Please design the last gear in a camera's pan drive; it turns the camera's axle. The datum is the outer face of the fork's prong.

The axle ends in a hexagon, 7.92 mm across flats, from 0.3 to 3.3 mm above that face, with a round shoulder of 10 mm below it. The driving gear is brass, module 1, 20°, 30 teeth, 3 mm wide, at the same height, with its axis 29 mm from the axle's. A cover closes the space 3.8 mm above the face.

A clutch upstream limits the torque here to 0.78 N m, in both directions, and it will slip often when people push the camera by hand. The space is sealed and lightly greased. We need 60 a year.

With 29 mm between the axes and 30 teeth on the mate, this gear gets 28. It is a flat disc, 3 mm wide like its partner, with no hub, because the cover leaves only 3.8 mm of height.

The torque passes through a broached hexagon of 8 mm, which slips onto the axle with 0.08 mm of play. No key or screw would fit in so thin a gear. The gear rests on the axle's shoulder, and the cover, 0.5 mm above, keeps it from climbing off, so it needs no fastener.

I choose 42CrMo4, turned, broached and hobbed. The hexagon's edges take every push on the camera, and steel won't bruise there as brass would; steel also runs well against the brass mate. The teeth carry only 0.78 / 0.014 = 56 N.

The model, in build123d:

```python
"""Pan gear. Its inner face lies on z = 0, which is 0.3 mm above the prong's outer face; z points outward, to the cover."""

import math
from build123d import *

BOTH = (1, -1)


def outline(points):
    """A polygon; a third number rounds that corner."""
    corners, turns = [Vector(p[:2]) for p in points], []
    for k, p in enumerate(points):
        back, on = [(corners[(k + s) % len(points)] - corners[k]).normalized() for s in (-1, 1)]
        reach = p[2] / math.tan(math.radians(back.get_angle(on)) / 2) if len(p) > 2 else 0
        turns.append((corners[k] + back * reach, corners[k] + on * reach, -back))
    with BuildSketch() as flat:
        with BuildLine():
            for (start, end, heading), following in zip(turns, turns[1:] + turns[:1]):
                if start != end:
                    TangentArc(start, end, tangent=heading)
                Line(end, following[0])
        make_face()
    face = flat.sketch.face()
    return Sketch([face if face.normal_at().Z > 0 else -face])


def section(points):
    """A turned piece's half section, from (radius, z) corners."""
    return Plane.XZ * outline(points)


def gear_outline(module, teeth, backlash):
    """Involute teeth of 20 degrees; one tooth points along +x."""
    pitch = module * teeth / 2
    base, root, tip = pitch * math.cos(math.radians(20)), pitch - 1.25 * module, pitch + module
    involute = lambda r: math.tan(a := math.acos(min(base / r, 1))) - a
    half = lambda r: (math.pi * module / 2 - backlash) / (2 * pitch) + involute(pitch) - involute(r)
    start = max(base, root)
    radii = [start + (tip - start) * (k / 4) ** 1.5 for k in range(5)]
    point = lambda r, a: Vector(r * math.cos(a), r * math.sin(a))
    edges, step = [], 2 * math.pi / teeth
    for k in range(teeth):
        a = k * step
        for side in BOTH:
            edges.append(Edge.make_spline([point(r, a + side * half(r)) for r in radii]))
            if root < start:
                edges.append(Edge.make_line(point(root, a + side * half(start)), point(start, a + side * half(start))))
        edges.append(Edge.make_three_point_arc(point(tip, a - half(tip)), point(tip, a), point(tip, a + half(tip))))
        edges.append(Edge.make_three_point_arc(point(root, a + half(start)), point(root, a + step / 2), point(root, a + step - half(start))))
    face = Face(Wire(edges))
    return face if face.normal_at().Z > 0 else -face


def gear_core(blank, module, teeth):
    """The half section of a gear's blank, cut back to the root circle: the teeth are added round it."""
    root = module * (teeth / 2 - 1.25) - 0.2
    return section([(min(r, root), *rest) for r, *rest in blank])


def add_teeth(module, teeth, backlash, z0, z1):
    rim = Face(gear_outline(module, teeth, backlash).outer_wire(), [Wire.make_circle(module * (teeth / 2 - 1.25) - 0.4)])
    add(Solid.extrude(Pos(0, 0, z0) * rim, (0, 0, z1 - z0)))


SMALL_BACKLASH = 0.08
PAN_TEETH = 28
PAN_GEAR_W = 3
PAN_HEX = 8


def flat_gear_section(teeth, bore):
    return [(bore / 2 + 0.2, 0), (teeth / 2 + 1, 0), (teeth / 2 + 1, PAN_GEAR_W), (bore / 2 + 0.2, PAN_GEAR_W), (bore / 2, PAN_GEAR_W - 0.2), (bore / 2, 0.2)]


PAN_GEAR_SECTION = flat_gear_section(PAN_TEETH, PAN_HEX)


def cut_socket(across_flats, top, depth):
    with BuildSketch(Plane.XY.offset(top)) as flat:
        RegularPolygon(across_flats / 2, 6, major_radius=False)
    extrude(flat.sketch, amount=-depth, mode=Mode.SUBTRACT)


with BuildPart() as gear:
    revolve(gear_core(PAN_GEAR_SECTION, 1, PAN_TEETH), Axis.Z)
    cut_socket(PAN_HEX, PAN_GEAR_W, PAN_GEAR_W)
    add_teeth(1, PAN_TEETH, SMALL_BACKLASH, 0, PAN_GEAR_W)

result = gear.part
```
